- The pivot of a drone's folding arm. The arm swings 80° on it by hand; the pin itself must not turn.
- Datum: the arm's mid-plane, y along the pin.
- Two flanged bronze bushes of 8 mm bore sit in the arm, with flange faces at y = ±24.
- The block's cheeks reach out to y = ±32. The bore is 12 mm in the +y cheek and 8 mm in the other.
- A groove 12.2 mm wide crosses the +y cheek's outer face, with its floor at y = 30.
- On the -y side sit a washer, three disc springs of 8.2 mm bore from y = -33.6 to -36.4, an M6 washer to -38, and an M6 locknut 7 mm high.
- The springs must squeeze the bush flanges with 3 kN, through the pin.
- Rotor lift adds 3.2 kN across the pin.
- Outdoors, in rain and dust.
- 400 a year.

The pin is axle and tie bolt at once, in the wet, so it is turned from 420 stainless steel, hardened and ground.

A journal 11.96 mm across fits the larger cheek bore. Its face presses on the bush flange at y = 24, which is how the springs' pull reaches the brake. From there a 7.96 mm shank runs 60 mm, through both bushes and the springs. It ends 0.4 mm short of the nut's washer, so the nut always loads the springs and never bottoms on the shank.

The M6 tail is 12 mm long. Its thread relief, 4.6 mm across, is the weakest section in tension: 3,000 N over 16.6 mm² is 180 MPa. Across the pin, 3.2 kN over two 50 mm² sections is 32 MPa in shear.

The 16 mm head has two flats 12 mm apart. They lie in the cheek's groove and hold the pin while the nut is set. The head stays 0.5 mm off the groove's floor.

CAD program (CadQuery, mm):

```python
"""Hinge pin. z = 0 is the journal's face, at the brief's y = 24; +z runs toward -y, to the threaded end."""

import cadquery as cq

LEAD_IN = 0.5
BLOCK_W = 64
PIN_D = 8
PIN_JOURNAL, PIN_HEAD_D, PIN_HEAD_H, PIN_GROOVE, PIN_TAIL = 12, 16, 3, 2, 12  # the head's flats lie in a groove of the cheek
BUSH_T = 1
FOLD_DISC_T = 0.9
FOLD_DISC_CONE = 0.1
FOLD_DISCS = 3
PLAIN_WASHER_T = 1.6
SOCKET_W = 46

PIN_Y, SEAT_Y = SOCKET_W / 2 + BUSH_T, BLOCK_W / 2 + PLAIN_WASHER_T  # where the pin's journal bears on a bush, and the springs on their washer
PIN_NUT_Y = SEAT_Y + FOLD_DISCS * FOLD_DISC_T + FOLD_DISC_CONE + PLAIN_WASHER_T
PIN_R, PIN_JOURNAL_R = PIN_D / 2 - 0.02, PIN_JOURNAL / 2 - 0.02
PIN_GRIP = PIN_Y + PIN_NUT_Y - PLAIN_WASHER_T - 0.4  # short of the nut's washer: the nut is set to 4 N m against the springs
PIN_NECK = BLOCK_W / 2 - PIN_GROOVE + 0.5 - PIN_Y  # the head stays off the groove's floor
PIN_OUTSIDE = [(2.3, PIN_GRIP + PIN_TAIL), (3, PIN_GRIP + PIN_TAIL - 0.7), (3, PIN_GRIP), (PIN_R - LEAD_IN, PIN_GRIP), (PIN_R, PIN_GRIP - LEAD_IN), (PIN_R, 0), (PIN_JOURNAL_R - 0.3, 0),
               (PIN_JOURNAL_R, -0.3), (PIN_JOURNAL_R, -PIN_NECK), (PIN_HEAD_D / 2, -PIN_NECK), (PIN_HEAD_D / 2, -PIN_NECK - PIN_HEAD_H)]
PIN_RELIEF = (4.6, 2)  # diameter and width

pin = (
    cq.Workplane("XZ")
    .polyline([(0, PIN_GRIP + PIN_TAIL), *PIN_OUTSIDE, (0, -PIN_NECK - PIN_HEAD_H)])
    .close()
    .revolve(360, (0, 0), (0, 1))
)
relief = (
    cq.Workplane("XY")
    .workplane(offset=PIN_GRIP)
    .circle(PIN_D)
    .circle(PIN_RELIEF[0] / 2)
    .extrude(PIN_RELIEF[1])
)
flats = (
    cq.Workplane("XY")
    .workplane(offset=-PIN_NECK)
    .rarray(1, PIN_JOURNAL + PIN_D, 1, 2)
    .rect(PIN_HEAD_D, PIN_D)
    .extrude(-PIN_HEAD_H)
)

result = pin.cut(relief).cut(flats)
```
